An operator leads this lever by a ball at its end, and a linkage copies the motion at one eighth. Heights are from the top of the shim on the lower elbow bearing.

- Elbow: 6 mm shaft clamping the lever between inner rings 8.5 mm across, at heights 0 and 9. The surrounding fork leaves -1.2 to 9.2 free within 19 mm of the axis.
- Tie bar: 4 mm shaft, 24 mm behind the elbow; its bearing's inner ring, 5.6 mm across, rests at height 7
- Ball: 32 mm, 224 mm ahead of the elbow, with its flat at height 8 and its centre at 21; M4 thread
- The three axes are parallel and in line; their spacing sets the ratio
- At its lowest the lever slopes 13 degrees down towards the ball, whose centre is then 19.4 mm above the bench. It must not touch.
- 30 N on the ball in any direction
- 100 a year

Lifting the ball with 30 N bends the lever most at the elbow: 30 x 224 = 6,720 N mm. The bar there is 6 mm thick and swells to 15 mm round the 6 mm hole, which leaves 9 mm of width. That gives 6,720 / 54 = 124 MPa, under half the yield of 6061-T6, and the lever stays light in the hand.

Further out it can slim down. From 100 mm on, the width tapers from 9 to 7 mm and the underside rises by 3 mm at the end. The underside has to: a straight one would reach almost 2 mm below the bench at the lowest position, while this one clears it by 1 mm.

Small bosses reach up to the two inner rings and to the ball's flat, so that on top only these touch. I mill it from bar. Both pivot holes are reamed and the ball's boss is tapped in one set-up, which fixes the spacing that the ratio depends on.

The part in build123d (millimetres):

```python
"""Hand lever. Tapers towards the ball in width, and on its underside."""

from collections import namedtuple
from build123d import *

UP = (0, 0, 1)
BACK = (0, 1, 0)
CUT = Mode.SUBTRACT
Bearing = namedtuple("Bearing", "bore inner_ring outside width flange flange_t")
BEARING_684 = Bearing(4, 5.6, 9, 4, 10.3, 1)
BEARING_696 = Bearing(6, 8.5, 15, 5, 17, 1.2)
LEVER_LENGTH = 224
TAIL_LENGTH = 24
LEVER_Z = 36
LEVER_W = 9
LEVER_T = 6
LINK_GAP = 1
LEVER_EYE = 15
ELBOW_Z = (-13, 7)
LEVER_TAPER = 100
LEVER_END_W = 7
LEVER_END_T = 3
HAND_BALL_Z = 57
HAND_BALL_FLAT = 13


def aim(at, way):
    """The place whose z axis points along way."""
    return Plane(Vector(at), z_dir=Vector(way)).location


def boss(d, at, way, length, mode=Mode.ADD):
    with Locations(aim(at, way)):
        Cylinder(d / 2, length, align=(Align.CENTER, Align.CENTER, Align.MIN), mode=mode)


def drill(d, at, way, depth):
    boss(d, at, way, depth, CUT)


def outline(points, plane=Plane.XY):
    """A sketch through corners (u, v), or (u, v, radius) where they are round."""
    with BuildSketch(plane) as sketch:
        Polygon(*[p[:2] for p in points], align=None)
        for u, v, radius in (p for p in points if len(p) == 3):
            fillet(sketch.vertices().sort_by_distance((u, v, 0))[0], radius)
    return sketch.sketch


def prism(sketch, rise, mode, taper):
    """A level sketch, extruded up or down, and drafted."""
    solids = [Solid.extrude(face, (0, 0, rise)) for face in sketch.faces()]
    parting = Plane(sketch.faces()[0].center(), z_dir=(0, 0, rise))
    add([solid.draft(solid.faces() - solid.faces().filter_by(Plane.XY), parting, taper) if taper else solid for solid in solids], mode=mode)


def plan(points, z, mode=Mode.ADD, taper=0):
    """An outline in x and y, extruded from z[0] to z[1]."""
    prism(outline(points, Plane.XY.offset(z[0])), z[1] - z[0], mode, taper)


def elevation(points, y, mode=Mode.ADD):
    """An outline in x and z, extruded from y[0] to y[1]."""
    extrude(outline(points, Plane.XZ.offset(-y[0])), y[1] - y[0], dir=BACK, mode=mode)


def slot(width, start, end, way, depth, mode=CUT):
    """A round-ended slot between two centres."""
    start, end = Vector(start), Vector(end)
    with BuildSketch(Plane((start + end) / 2, x_dir=end - start, z_dir=way)) as sketch:
        SlotCenterToCenter((end - start).length, width)
    extrude(sketch.sketch, depth, dir=way, mode=mode)


def symmetric(half):
    """A whole outline from its right half."""
    return [*half, *[(-p[0], *p[1:]) for p in reversed(half) if abs(p[0]) > 1e-6]]


def lever_bar(length, rise):
    """A bar that swells round its pivot, with a boss of that rise there and another on its tail, for the tie bar."""
    slot(LEVER_W, (-TAIL_LENGTH, 0, 0), (length, 0, 0), UP, LEVER_T, Mode.ADD)
    plan([(x, -y) for y, x in symmetric([(LEVER_W / 2, -LEVER_EYE), (LEVER_EYE / 2, 0), (LEVER_W / 2, LEVER_EYE)])], (0, LEVER_T))
    for x, bearing, height in ((0, BEARING_696, rise), (-TAIL_LENGTH, BEARING_684, LINK_GAP)):
        boss(bearing.inner_ring, (x, 0, LEVER_T), UP, height)
        drill(bearing.bore, (x, 0, 0), UP, LEVER_T + height)


seat, tip = HAND_BALL_Z - HAND_BALL_FLAT - LEVER_Z, LEVER_LENGTH + LEVER_END_W / 2
with BuildPart() as lever:
    plan([(x, -y) for y, x in symmetric([(LEVER_W / 2, 0), (LEVER_W / 2, LEVER_TAPER), (LEVER_END_W / 2, LEVER_LENGTH)])], (0, LEVER_T))
    lever_bar(0, LINK_GAP + ELBOW_Z[1] - BEARING_696.width)
    boss(LEVER_END_W, (LEVER_LENGTH, 0, 0), UP, seat)
    elevation([(LEVER_TAPER, 0), (tip, 0), (tip, LEVER_T - LEVER_END_T)], (-LEVER_W, LEVER_W), CUT)
    drill(4, (LEVER_LENGTH, 0, 0), UP, seat)

result = lever.part
```
